A 36 g toy quadcopter stands and lands on this part, at up to 0.5 m/s on indoor floors. It fits under a body whose underside is an ellipsoid 50 mm across and 64 mm tall, with its lowest point at ground level but cut flat 2.4 mm up. Four blind holes of 1.6 mm, on a circle of 11.3 mm radius, end 6 mm above the ground. An 8 mm push button on the axis reaches down to 1 mm above the ground, and a thumb must get at it while the floor must not. 100,000 are needed a year.

Landing brings ½ × 0.036 × 0.5² = 4.5 mJ, little enough for a thin hoop. At this volume it is moulded in ABS, in a mould that parts through the middle of the hoop.

The hoop is 24.1 mm across and 1.8 mm high. Its 21.1 mm opening leaves room for a thumb tip round the button, and the button's face stays 1 mm off a flat floor.

Four pegs of 1.4 mm rise to 5.8 mm, just short of the holes' ends. The 0.1 mm gap round each is for cement, which takes up small errors in spacing that a press fit would not. At each peg a web, 2.6 mm wide, runs up to the body and follows its curve. Landing loads then pass into the skin through the webs as well as the slender pegs.

The model, in CadQuery:

```python
"""Landing ring."""

import cadquery as cq

STATIONS = (45, 135, 225, 315)  # degrees; only the first is used here, to keep the egg's seam away from the webs
EGG_R, EGG_H = 25, 64
EQUATOR = EGG_H / 2
RING_D, RING_W, RING_H = 24, 1.4, 1.8
POST_R = (RING_D - RING_W) / 2
POST_D, POST_W, POST_WEB, POST_TOP = 1.4, 2.6, 0.9, 6

egg = (
    cq.Workplane("XZ")
    .moveTo(0, 0)
    .ellipseArc(EGG_R, EQUATOR, -90, 90)
    .close()
    .revolve(360, (0, 0, 0), (0, 1, 0))
    .rotate((0, 0, 0), (0, 0, 1), STATIONS[0])
)

webs = (
    cq.Workplane("XY", origin=(0, 0, RING_H / 2))
    .polarArray(POST_R, 0, 360, 4)
    .rect(POST_WEB, POST_W)
    .extrude(POST_TOP - RING_H)
    .cut(egg)
)

profile = cq.Sketch().rect(RING_W + 0.1, RING_H).vertices().fillet(0.4).reset()
posts = (
    cq.Workplane("XY", origin=(0, 0, RING_H / 2))
    .polarArray(POST_R, 0, 360, 4)
    .circle(POST_D / 2)
    .extrude(POST_TOP - 0.2 - RING_H / 2)
)
ring = (
    cq.Workplane("XZ")
    .placeSketch(profile.moved(cq.Location((POST_R, RING_H / 2, 0))))
    .revolve(360, (0, 0, 0), (0, 1, 0))
    .union(posts)
    .faces(">Z")
    .edges()
    .chamfer(0.3)
    .union(webs)
)

result = ring
```
